Lower bearing for the hose swivel of a pool cleaner. It turns endlessly but slowly, under water, with fine sand about and no grease.

Measure up from the seat in the nut that houses it, z = 0. The housing's bore is 43.7 mm across at the seat and widens to 44.4 at z 19. The ABS hose connector has a journal of 38.4 mm, from z 9.65 up to its flange at z 19.65; the flange is 46.8 mm across, with a 0.8 mm radius in the corner under it. This is its middle position; a washer above lets it rise another 0.35 mm. An inner pipe of 29 mm stands up to z 12.5 and must stay clear.

Suction draws the flange down onto the bearing with up to 35 N, and the hose tips the journal sideways. Leave 0.3 to 0.4 mm between flange and bearing when the connector is lifted to its middle position. Chlorine is always present.

HDPE slides on wet ABS without grease and stands chlorine, which would attack acetal. As a moulded sleeve it is also soft enough to let a grain of sand bed in.

The sleeve is 19.3 mm long, which leaves 0.35 mm under the flange. Its top face takes the suction: between 40 and 44.2 mm across there are about 275 mm², so 35 N gives 0.13 MPa. The top face takes the tipping too: with 0.7 mm of end play in all, the flange leans by no more than 0.9° before its edges bear on the sleeve and on the washer above. The pressure then gathers at the sleeve's outer edge, and is higher there. Such a lean moves the journal's foot by only 0.15 mm, so the bore is just a loose guide, with about 0.35 mm a side round the journal, so that fine sand passes and doesn't jam. The top edge of the bore is eased to clear the rounded corner under the flange.

Outside, it tapers with the housing, from 43.5 to 44.2 mm, and drops in with 0.1 mm a side. The flange keeps it in, so it needs no fixing.

The model, in build123d:

```python
"""Swivel bush. The swivel's lower bearing: its top takes the suction and the tipping, and its bore guides the journal loosely."""

import math
from build123d import *

RUN = 0.3  # play a side in the water-lubricated bearings
PIPE_TOP_S = 343
CAP_S = 356.5
CAP_L = 20.5
NUT_WEB_T = 2.5
NUT_BORE_R = 21.85
CAP_LIP = 3
WASHER_T = 2.5
THRUST_T = 3
END_PLAY = 0.35  # on each side of the flange
WASHER_S = CAP_S + CAP_L - CAP_LIP - WASHER_T
CONNECTOR_S = WASHER_S - END_PLAY - THRUST_T
JOURNAL_R = 19.2
LOCATOR_T = 3
BUSH_S = PIPE_TOP_S + LOCATOR_T + NUT_WEB_T


def outline(corners, plane=Plane.XZ):
    """A polygon on a plane; a corner with a third number is rounded by it."""
    points = [c[:2] for c in corners]
    if sum(a[0] * b[1] - a[1] * b[0] for a, b in zip(points, points[1:] + points[:1])) < 0:
        points.reverse()
    with BuildSketch(plane, mode=Mode.PRIVATE) as sketch:
        Polygon(*points, align=None)
        for radius in sorted({c[2] for c in corners if len(c) == 3}):
            spots = [c[:2] for c in corners if c[2:] == (radius,)]
            fillet([v for v in sketch.vertices() if any(math.dist((v.X, v.Y), p) < 1e-4 for p in spots)], radius)
    return sketch.sketch


BUSH_L = CONNECTOR_S - END_PLAY - BUSH_S

bore, r = JOURNAL_R + RUN, NUT_BORE_R - 0.1
with BuildPart() as bush:
    revolve(outline([(bore - 0.15, 0), (r - 0.5, 0), (r, 0.5), (r + 0.33, BUSH_L), (bore + 0.5, BUSH_L), (bore + 0.05, BUSH_L - 0.5)]), Axis.Z)

result = bush.part
```
